Needed: the outer panel of a model airplane's left wing, 190 mm long. Datum: inner face x = 0, main spar axis y = z = 0, y aft.

- NACA 2412. Inner face y -50 to 120, its leading edge at z -1.1 and trailing edge at z -2.3; outer face y -10 to 137, both edges at z 1.
- The 6 mm spar ends at x 135.
- 2 mm pins, 10 mm deep: inner face y 75, z 0.3; outer face y 35, z 3.8, swept 5 degrees.
- Aileron along the whole trailing edge: hinge from y 91.8, z -0.5 to y 108.5, z 2.6; nose radius 3.5 mm; 40 degrees up, 25 down. It is notched at x 77 for a lug around its 2 mm rod.
- Servo bay across the inner face: yours to x 22, y 21 to 67, with a tray screw from below at x 19, y 26. The servo's 13.5 mm arm swings up through the top skin at x 10 to 13.

A pull-out gives 14.5 N of lift, 1.8 N m at the inner face. Annual need: 60.

The spar stops 55 mm short of the outer face, so the skin alone must carry the end. There 6.6 N acts about 63 mm further out, or 0.42 N m. Two skins of 0.48 mm, some 100 mm wide and 16 mm apart, see about 0.5 MPa. Foamed PLA in a single bead is enough, and the panel prints standing on its inner rib. The outer edges of the arm's slot and of the servo bay, 36 and 45 mm long, then lie almost level with nothing under them, and need support.

Crossed ribs 3 mm deep keep the skin from denting. A web follows the spar, one stands ahead of the aileron, and a slanting one runs from the servo bay to the tip's pin.

The arm comes out through a slot of 12.9 x 35.6 mm with rounded corners, square to the swept hinge. The lug at x 77 tapers toward the rear, so the aileron's notch can swing past it. Its bore is 2.3 mm, loose on purpose: it catches the rod only when that bends.

The part in build123d (millimetres):

```python
"""Left outer panel, drawn on the airplane's datum: the brief's origin lies at x 265, y 270, z 85."""

import math
from bisect import bisect
from functools import cache
from typing import NamedTuple
from build123d import *

SKIN = 0.48  # one bead, on the flying surfaces
RIB = 0.9
GLUE_PLAY = 0.2  # on the diameter of a rod that is glued or pushed in
RUN_PLAY = 0.3  # on the diameter of a hinge rod, between its bearings
FIT_PLAY, LAND = 0.05, 8  # play and length of a hinge's close bearings, of which this panel has none
EDGE = 0.8  # thickness of every trailing edge
LEAD_IN = 0.4  # chamfer at the mouth of a bore
CAMBER, CAMBER_AT = 0.02, 0.4
WING_ROOT = (0, 165, 81, 367, 78, 0.12)
WING_END = (455, 260, 86, 407, 86, 0.12)
SEAM_X = 265
TIP_X = WING_END[0]
LATTICE_Y, LATTICE_PITCH, LATTICE_ANGLE, LATTICE_DEEP = 333, 50, 17, 3  # crossed ribs on the panels' skins: the last row of crossings, and their angle to the span
SPAR_Y = 270
SPAR_Z = 85
SPAR_D = 6
SPAR_LONG = 800
PIN_D, PIN_LONG = 2, 20
REAR_WEB_Y = 345
TIP_PIN_Y = 305
ROD_D = 2
AILERON_X, AILERON_LINK_X, KNUCKLE_X, AILERON_CHORD, AILERON_NOSE = 230, 271, 342, 28.5, 3.5
COVE_GAP = 0.5
LIP = 2
KNUCKLE_HALF, KNUCKLE_FLARE = 3, 1.1
HORN_EYE = (0.5, 10.5)
WIRE_BEND = 1.5
SERVO_WIDE = 12.2
ARM_RADIUS, ARM_THICK, ARM_TOP = 13.5, 1.5, 15
LINK_Z = ARM_TOP - ARM_THICK - WIRE_BEND - 0.25  # where the pushrod passes the servo: its bend stays clear of the arm's hole
WING_SERVO_Y = 318
BAY_X, BAY_Y, TRAY_THICK = (-18, 24), (-27, 19.5), 1  # in the servo's frame
TRAY_SCREWS = [(-9, 16), (19, -23.5)]
SLOT_X, SLOT_Y, SLOT_CORNER = (10.5, 23.4), (-17, 18.6), 1.5
PILOT_D = 1.6  # for the 2 mm tapping screws


def between(rows, at):
    """The row at a place between the given ones."""
    k = min(max(bisect([r[0] for r in rows], at), 1), len(rows) - 1)
    t = (at - rows[k - 1][0]) / (rows[k][0] - rows[k - 1][0])
    return tuple(a + (b - a) * t for a, b in zip(rows[k - 1], rows[k]))


def root_of(f, low, high):
    """Where f changes its sign between low and high."""
    for _ in range(50):
        mid = (low + high) / 2
        low, high = (mid, high) if (f(mid) > 0) == (f(low) > 0) else (low, mid)
    return low


def half_thick(u, chord, ratio):
    """Half the thickness of a NACA four-digit section at the fraction u of its chord."""
    return 5 * ratio * chord * (0.2969 * math.sqrt(u) - 0.126 * u - 0.3516 * u ** 2 + 0.2843 * u ** 3 - 0.1036 * u ** 4) + EDGE / 2 * u


def mean_line(u, camber):
    return camber * (1 - ((u - CAMBER_AT) / (CAMBER_AT if u < CAMBER_AT else 1 - CAMBER_AT)) ** 2)


def foil(lead, trail, up, ratio, camber=0.0, wall=0.0, nose=0.0):
    """An airfoil from its leading to its trailing edge; with wall, the room inside it, which begins nose behind the leading edge."""
    lead, trail, up = Vector(lead), Vector(trail), Vector(up)
    chord = (trail - lead).length

    def square(u):
        h = half_thick(u, chord, ratio)
        slope = (half_thick(u + 1e-5, chord, ratio) - h) / (1e-5 * chord)
        return h * h - 2 * h * wall * math.hypot(1, slope) + wall * wall

    first = max(nose, 1.3 * wall) / chord
    last = root_of(lambda u: half_thick(u, chord, ratio) - wall - 0.5, 0.3, 1) if wall else 1
    spots = [first + (last - first) * (k / 12) ** 2 for k in range(13)]
    highs = [0] + [math.sqrt(max(square(u), 0.01)) * (min(1, math.sqrt((u - first) * chord / nose)) if nose else 1) for u in spots[1:]]
    upper, lower = ([lead + (trail - lead) * u + up * (mean_line(u, camber) * chord + way * h) for u, h in zip(spots, highs)] for way in (1, -1))
    points = upper[::-1] + lower[1:]
    return Wire([Edge.make_spline(points, parameters=list(range(25))), Edge.make_line(points[-1], points[0])])


def wing_foil(station, wall=0.0, nose=0.0):
    x, lead_y, lead_z, trail_y, trail_z, ratio = station
    return foil((x, lead_y, lead_z), (x, trail_y, trail_z), (0, 0, 1), ratio, CAMBER, wall, nose)


def wing_station(x):
    return (x, *between([WING_ROOT, WING_END], abs(x))[1:])


def wing_z(x, y, way=0):
    """Height of the wing's mean line (way 0), upper skin (1) or lower skin (-1)."""
    _, lead_y, lead_z, trail_y, trail_z, ratio = wing_station(x)
    chord = trail_y - lead_y
    u = min((y - lead_y) / chord, 1)
    return lead_z + (trail_z - lead_z) * u + mean_line(u, CAMBER) * chord + way * half_thick(u, chord, ratio)


def wing_body(x0, x1, wall=0.0):
    return Solid.make_loft([wing_foil(wing_station(x), wall) for x in (x0, x1)], ruled=True)


def block(x0, x1, y0, y1, z0, z1, plane=Plane.XY):
    return Solid.make_box(x1 - x0, y1 - y0, z1 - z0, Plane(plane.from_local_coords((x0, y0, z0)), plane.x_dir, plane.z_dir))


def rod(start, way, d, length):
    return Solid.make_cylinder(d / 2, length, Plane(start, z_dir=way))


def mouth(start, way, d):
    """The lead-in of a bore that begins at start and runs along way."""
    way = Vector(way).normalized()
    return Solid.make_cone(d / 2 + LEAD_IN + 0.3, d / 2 - 0.1, LEAD_IN + 0.4, Plane(Vector(start) - way * 0.3, z_dir=way))


def prism(plane, points, z0, z1):
    return Solid.extrude(Face(Wire.make_polygon([plane.from_local_coords((x, y, z0)) for x, y in points])), plane.z_dir * (z1 - z0))


def web(start, end, bead=SKIN):
    """An upright wall of one bead between two points of the plan."""
    (x0, y0), (x1, y1) = start, end
    return prism(Plane.XY, [(x0, y0 - bead / 2), (x1, y1 - bead / 2), (x1, y1 + bead / 2), (x0, y0 + bead / 2)], 0, 140)


def lattice(x0, x1):
    """Crossed diagonal ribs on the inside of a panel's skins, ahead of its rear web and clear of the servo's bay"""
    def core(x):
        nose = wing_station(x)[1] + 12  # the ribs run out toward the leading edge, which its curve keeps stiff
        spots = [(nose - 9, -1), *((nose + (REAR_WEB_Y + 1 - nose) * (k / 4) ** 1.4, LATTICE_DEEP) for k in range(5))]
        ribbed = [(x, y, wing_z(x, y, way) - way * deep) for way in (1, -1) for y, deep in spots[::way]]
        return Wire.make_polygon([(x, 0, 150), *ribbed, (x, 0, -10)])

    slope, start, run = math.tan(math.radians(LATTICE_ANGLE)), x0 - 12, x1 - x0 + 14
    starts = [(LATTICE_Y - LATTICE_PITCH * k, way) for way, first in ((1, 0), (-1, -1)) for k in range(first, first + 5)]
    bars = [web((start, y), (start + run, y + way * slope * run)) for y, way in starts]
    bay = prism(Plane.XZ, [(SEAM_X - 45, 70), (SEAM_X + 20, 70), (SEAM_X + 50, SPAR_Z + 1.5), (SEAM_X + 20, 103), (SEAM_X - 45, 103)], -400, -SPAR_Y)
    room = Solid.make_loft([core(x) for x in (start - 1, start + run + 1)], ruled=True)
    return bars[0].fuse(*bars[1:]).cut(room).cut(block(0, 500, REAR_WEB_Y, 700, -5, 145), bay).solids()


def rib(x0, x1, windows):
    """A rib across the span with round-ended windows (y from, y to, z, height)."""
    plane = Plane.YZ.offset(x0)
    with BuildPart() as plate:
        with BuildSketch(plane):
            with Locations((500, 70)):
                Rectangle(700, 140)
            for y0, y1, z, high in windows:
                with Locations(((y0 + y1) / 2, z)):
                    SlotOverall(y1 - y0, high, mode=Mode.SUBTRACT)
        extrude(amount=x1 - x0)
    return plate.part.solid()


def wing_rib(x0, x1, windows):
    return rib(x0, x1, [(y0, y1, wing_z(x1, (y0 + y1) / 2), high) for y0, y1, high in windows])


def turned(y, z, angle):
    c, s = math.cos(math.radians(angle)), math.sin(math.radians(angle))
    return Vector(0, y * c - z * s, y * s + z * c)


def sided(v, side):
    """A point or direction of the left side (1), or its image on the right (-1)."""
    v = Vector(v)
    return Vector(side * v.X, v.Y, v.Z)


class Control(NamedTuple):
    """A control surface's hinge, the servo that works it, and the four-bar linkage between them."""
    hinge: Plane
    servo: Plane
    nose: float
    chord: float

    def eye(self, angle):
        return self.hinge.from_local_coords(turned(*HORN_EYE, angle))

    def arm_eye(self, swing):
        return self.servo.from_local_coords(Vector(LINK_Z, 0, 0) + turned(0, ARM_RADIUS, swing))

    def link(self):
        return (self.eye(0) - self.arm_eye(0)).length

    def swing(self, angle):
        """The servo's angle for a deflection of the surface."""
        return root_of(lambda swing: (self.eye(angle) - self.arm_eye(swing)).length - self.link(), -70, 70)

    def station(self, x):
        """How far along the hinge it passes x."""
        return (x - self.hinge.origin.X) / self.hinge.x_dir.X

    def on_hinge(self, along):
        return self.hinge.from_local_coords((along, 0, 0))


def aileron_control():
    def hinge_at(x):
        y = wing_station(x)[3] - AILERON_CHORD
        return Vector(x, y, wing_z(x, y))

    along = (hinge_at(TIP_X) - hinge_at(AILERON_X)).normalized()
    origin = hinge_at(AILERON_X) + along * ((AILERON_LINK_X - AILERON_X) / along.X)
    aft = Vector(KNUCKLE_X, *wing_station(KNUCKLE_X)[3:5]) - hinge_at(KNUCKLE_X)
    level = Vector(0, 0, 1).cross(along).normalized()
    spot = origin - along * LINK_Z
    spot += level * ((WING_SERVO_Y - spot.Y) / level.Y)
    front, back = (Vector(p.X, p.Y, wing_z(p.X, p.Y, -1)) for p in (spot + level * y for y in BAY_Y))
    up = along.cross(back - front).normalized()
    under = front + (back - front) * (BAY_Y[0] / (BAY_Y[0] - BAY_Y[1])) + up * (TRAY_THICK + SERVO_WIDE / 2)
    under += along * (spot - under).dot(along)
    return Control(Plane(origin, along, along.cross(aft)), Plane(under, along, up), AILERON_NOSE, AILERON_CHORD)


AILERON = aileron_control()
TIP_PIN = Vector(TIP_X, TIP_PIN_Y, wing_z(TIP_X, TIP_PIN_Y))
SEAM_PIN = Vector(SEAM_X, REAR_WEB_Y, wing_z(SEAM_X, REAR_WEB_Y))
Z = Vector(0, 0, 1)


def cove(control, start, end):
    """What the fixed surface leaves free for the moving one."""
    way = control.hinge.x_dir
    upright = Plane(control.hinge.origin, way, way.cross(Z.cross(way)))
    return [rod(control.on_hinge(start), way, 2 * (control.nose + COVE_GAP), end - start), block(start, end, -LIP, 60, -15, 15, upright)]


def cove_wall(control, start, end):
    """The false spar that the cove is cut in."""
    return block(start, end, -control.nose - COVE_GAP - 1, 60, -15, 15, control.hinge)


def knuckle_plan(control, at, grow=0.0):
    front, back = -control.nose - 0.8, control.nose + 0.6
    half = [KNUCKLE_HALF + KNUCKLE_FLARE * (control.nose - y) + grow for y in (front, back)]
    return [(at - half[0], front), (at + half[0], front), (at + half[1], back), (at - half[1], back)]


def knuckle(control, at):
    """The lug that catches the middle of a hinge rod when it bends."""
    with BuildPart() as lug:
        with BuildSketch(Plane(control.on_hinge(at), control.hinge.y_dir, control.hinge.x_dir)):
            with Locations((-5, 0)):
                SlotCenterToCenter(10, 2 * control.nose)
        extrude(amount=15, both=True)
        add(prism(control.hinge, knuckle_plan(control, at), -10, 10), mode=Mode.INTERSECT)
    return lug.part


def tube_keep(start, way, d, length):
    """The printed tube round a spar or rod."""
    return rod(start, way, d + GLUE_PLAY + 2 * SKIN, length)


def spar_bores(x):
    return [rod((-SPAR_LONG / 2 - 0.5, SPAR_Y, SPAR_Z), (1, 0, 0), SPAR_D + GLUE_PLAY, SPAR_LONG + 1), mouth((x, SPAR_Y, SPAR_Z), (1, 0, 0), SPAR_D + GLUE_PLAY)]


def pin_keep(middle, way):
    """The boss round a pin, pointed at both ends so that it prints without support."""
    d, end = PIN_D + 2.4, PIN_LONG / 2 + 0.6
    outline = [(0, -end - d / 2), (0.1, -end - d / 2), (d / 2, -end), (d / 2, end), (0.1, end + d / 2), (0, end + d / 2)]
    return Plane(middle, z_dir=way).location * Solid.revolve(Face(Wire.make_polygon([(r, 0, z) for r, z in outline])), 360, Axis.Z)


def pin_bores(middle, way):
    """The socket of a pin that lies across a joint, in the piece that way points into."""
    return [rod(Vector(middle) - Vector(way), way, PIN_D + GLUE_PLAY, PIN_LONG / 2 + 1.2), mouth(middle, way, PIN_D + GLUE_PLAY)]


def hinge_bore(start, way, length, *bearings):
    """The bore of a hinge rod: wide as printed, and close in its bearings."""
    lands = [rod(at, into, ROD_D + 1, LAND).cut(rod(at, into, ROD_D + FIT_PLAY, LAND)) for at, into in bearings]
    bore = rod(start, way, ROD_D + RUN_PLAY, length)
    return bore.cut(*lands) if lands else bore


def bay_inside():
    return block(BAY_X[0] - 4, SLOT_X[1], BAY_Y[0] + 0.9, SLOT_Y[1], -20, 20, AILERON.servo)


def bay_keeps():
    """Side walls and screw posts of the servo bay, which lies across the seam of the two panels"""
    servo, (start, end) = AILERON.servo, BAY_X
    arch = prism(Plane(servo.origin, servo.x_dir, -servo.y_dir), [(start - 1, 1.5), (start - 17, 17.5), (start - 17, -14.5)], -40, 40)  # only in the inner panel, where the walls grow out of both skins
    walls = [block(start - 16, end + 0.9, y0, y1, -15, 15, servo).cut(arch) for y0, y1 in ((BAY_Y[0] - 0.9, BAY_Y[0] + 0.9), (SLOT_Y[1], BAY_Y[1] + 0.9))]
    posts = [prism(servo, [(x - 9, wall), (x - 2.5, y + (y - wall) * 0.85), (x + 3, y + (y - wall) * 0.85), (x + 3, wall)], -15, 15)
             for (x, y), wall in zip(TRAY_SCREWS, BAY_Y[::-1])]
    return [*(s for wall in walls for s in wall.solids()), *posts]


def bay_cuts():
    servo, floor = AILERON.servo, -SERVO_WIDE / 2
    return [block(BAY_X[0] - 0.2, BAY_X[1] + 0.2, BAY_Y[0] - 0.2, BAY_Y[1] + 0.2, -15, floor, servo),
            *(rod(servo.from_local_coords((x, y, floor - 1)), servo.z_dir, PILOT_D, 8) for x, y in TRAY_SCREWS)]


def aileron_wall():
    return cove_wall(AILERON, AILERON.station(AILERON_X) - RIB, 200)


@cache
def make_left_outer_panel():
    x0, x1, span, along = SEAM_X, TIP_X, (1, 0, 0), AILERON.hinge.x_dir
    bay_end = AILERON.servo.from_local_coords((BAY_X[1], BAY_Y[0], 0))
    keeps = [*wing_rib(x0 - 2, x0 + RIB, [(230, 262, 10), (277, 288, 9)]).cut(bay_inside()).solids(),
             web((x0 - 2, SPAR_Y), (SPAR_LONG / 2, SPAR_Y)), web((x0 - 2, REAR_WEB_Y), (x1 + 2, REAR_WEB_Y)), web((bay_end.X, bay_end.Y), (x1 + 2, TIP_PIN_Y)),
             tube_keep((0, SPAR_Y, SPAR_Z), span, SPAR_D, SPAR_LONG / 2), pin_keep(SEAM_PIN, span), pin_keep(TIP_PIN, along),
             *bay_keeps(), aileron_wall(), *lattice(x0, x1)]
    with BuildPart() as panel:
        add(wing_body(x0, x1))
        add(wing_body(x0 - 1, x1 + 1, SKIN).cut(*keeps), mode=Mode.SUBTRACT)
        add(cove(AILERON, AILERON.station(AILERON_X), 200), mode=Mode.SUBTRACT)
        add(knuckle(AILERON, AILERON.station(KNUCKLE_X)))
        add([*spar_bores(x0), *pin_bores(SEAM_PIN, span), *pin_bores(TIP_PIN, -along), *bay_cuts(), hinge_bore(AILERON.hinge.origin, along, 150)], mode=Mode.SUBTRACT)
        with BuildSketch(AILERON.servo):
            with Locations((sum(SLOT_X) / 2, sum(SLOT_Y) / 2)):
                RectangleRounded(SLOT_X[1] - SLOT_X[0], SLOT_Y[1] - SLOT_Y[0], SLOT_CORNER)
        extrude(amount=20, mode=Mode.SUBTRACT)
    return panel.part


def along(point, way, side=1):
    """Puts a piece's z axis through point along way."""
    return Plane(sided(point, side), z_dir=sided(way, side)).location


result = make_left_outer_panel()
```
